A bracket on the trailer's frame rail holds up one chain of a weight distribution hitch. This part sits on the rail and carries the rest. Datum: its inside top corner on the outboard side; x outboard, z up.

- Rail: box or channel section, up to 3 in (76.2 mm) wide, not to be drilled. Owners who wish may add two 10 mm screws into its outboard side.
- One 1/2-13 × 4 in bolt clamps from the inboard side, through a 10 mm high weld nut.
- A clevis 96 mm wide is welded to the outboard face, between z = −15 and −66.
- A swinging yoke rests on the outboard top corner, which needs a 13 mm outside radius.
- The chain pulls down with 3,000 N at x = 44.
- Salt spray, uneven rails. 20,000 a year.

The chain pulls outboard of the rail and tries to roll the bracket over. So the saddle is a lopsided U: a 112 mm outboard leg lies against the rail's side, and a short inboard lip takes the clamp bolt.

It is pressed from 6 mm S355, 110 mm wide, with a 79 mm gap for the rail. The 7 mm inside bend gives the yoke its 13 mm corner, but asks for cold-forming quality steel.

Two seats are pressed 6 mm down into the top, one at each end, so the saddle stands on two places well apart and does not rock on a weld or a bulge. Their sides slope gently, at 30°, to form in one stroke.

The lip is 24 mm deep, with a tab down to 40 mm round the bolt's hole at z = −25. The outboard leg has two 11 mm screw holes at z = −86, below the clevis, and a notch in its lower edge.

The part in CadQuery (millimetres):

```python
"""Saddle."""

import math
import cadquery as cq

IN = 25.4
SHEET = 6
SADDLE_W, SADDLE_GAP, SADDLE_LEG, SADDLE_LIP, SADDLE_CORNER, BEND_R = 110, 79, 112, 24, 4, 7  # over a frame rail to 3 in wide
TAB_DEPTH, TAB_ROOT, TAB_END = 40, 60, 32
NOTCH_DEPTH, NOTCH_MOUTH, NOTCH_END = 17, 54, 28
RAIL_HOLE, RAIL_HOLE_Y, RAIL_HOLE_Z = 11, 30, -86
SEAT_DEPTH, SEAT_LENGTH, SEAT_Y, SEAT_R, SEAT_SLOPE = 6, 58, 22, 16, 30  # pressed seats that bear on the rail
CLAMP_Z = -25
CLAMP_D = IN / 2


def seats(grow):
    """The dents of the two pressed seats in the saddle's top (grow = 0) or underside (grow = SHEET)."""
    side, rim = grow * math.tan(math.radians(SEAT_SLOPE / 2)), SHEET - grow
    outline = (
        cq.Sketch()
        .rect(SEAT_LENGTH + 2 * side, SADDLE_W - 2 * SEAT_Y + 2 * side)
        .vertices()
        .fillet(SEAT_R + side)
    )
    slab = (
        cq.Workplane("XY", origin=(-SADDLE_GAP / 2, 0, rim))
        .rect(SADDLE_GAP - 2 * BEND_R, 2 * SADDLE_W)
        .extrude(SHEET / 2)
    )
    dents = (
        cq.Workplane("XY", origin=(-SADDLE_GAP / 2, SADDLE_W / 2, rim))
        .placeSketch(outline)
        .extrude(-SEAT_DEPTH, taper=90 - SEAT_SLOPE)
        .mirror("XZ", union=True)
        .union(slab)
        .faces("<Z")
        .edges()
        .fillet(SHEET + grow)
    )
    rims = [edge for face in dents.faces("|Z").vals() for wire in face.innerWires() for edge in wire.Edges()]
    return dents.newObject(rims).fillet(2 * SHEET - grow)


under, over = seats(SHEET), seats(0)
inside = (
    cq.Workplane("XY", origin=(-SADDLE_GAP / 2, 0, -SADDLE_LEG))
    .box(SADDLE_GAP, 2 * SADDLE_W, 2 * SADDLE_LEG)
    .edges("|Y")
    .fillet(BEND_R)
)
saddle = (
    cq.Workplane("XY", origin=(-SADDLE_GAP / 2, 0, -SADDLE_LEG))
    .box(SADDLE_GAP + 2 * SHEET, 2 * SADDLE_W, 2 * (SADDLE_LEG + SHEET))
    .edges("|Y")
    .fillet(BEND_R + SHEET)
    .cut(inside)
    .union(under)
    .cut(over)
    .intersect(cq.Workplane("XY").box(4 * SADDLE_GAP, SADDLE_W, 2 * SADDLE_LEG))
)

# outboard leg: notch and holes for rail screws
outboard = (
    cq.Workplane("YZ")
    .polyline([
        (-NOTCH_MOUTH / 2, -SADDLE_LEG), (NOTCH_MOUTH / 2, -SADDLE_LEG),
        (NOTCH_END / 2, NOTCH_DEPTH - SADDLE_LEG), (-NOTCH_END / 2, NOTCH_DEPTH - SADDLE_LEG),
    ])
    .close()
    .pushPoints([(-RAIL_HOLE_Y, RAIL_HOLE_Z), (RAIL_HOLE_Y, RAIL_HOLE_Z)])
    .circle(RAIL_HOLE / 2)
    .extrude(SHEET)
)

# inboard lip with its tapped tab
inboard = (
    cq.Workplane("YZ", origin=(-SADDLE_GAP, 0, 0))
    .polyline([
        (-SADDLE_W / 2, -SADDLE_LIP - SADDLE_LEG), (SADDLE_W / 2, -SADDLE_LIP - SADDLE_LEG),
        (SADDLE_W / 2, -SADDLE_LIP), (TAB_ROOT / 2, -SADDLE_LIP),
        (TAB_END / 2, -TAB_DEPTH), (-TAB_END / 2, -TAB_DEPTH),
        (-TAB_ROOT / 2, -SADDLE_LIP), (-SADDLE_W / 2, -SADDLE_LIP),
    ])
    .close()
    .pushPoints([(0, CLAMP_Z)])
    .circle(CLAMP_D / 2)
    .extrude(-SHEET)
)

depths = (SADDLE_LEG, SADDLE_LEG - NOTCH_DEPTH, SADDLE_LIP, TAB_DEPTH)
result = (
    saddle.cut(outboard)
    .cut(inboard)
    .edges("|X")
    .filter(lambda e: round(-e.Center().z, 2) in depths)
    .fillet(SADDLE_CORNER)
)
```
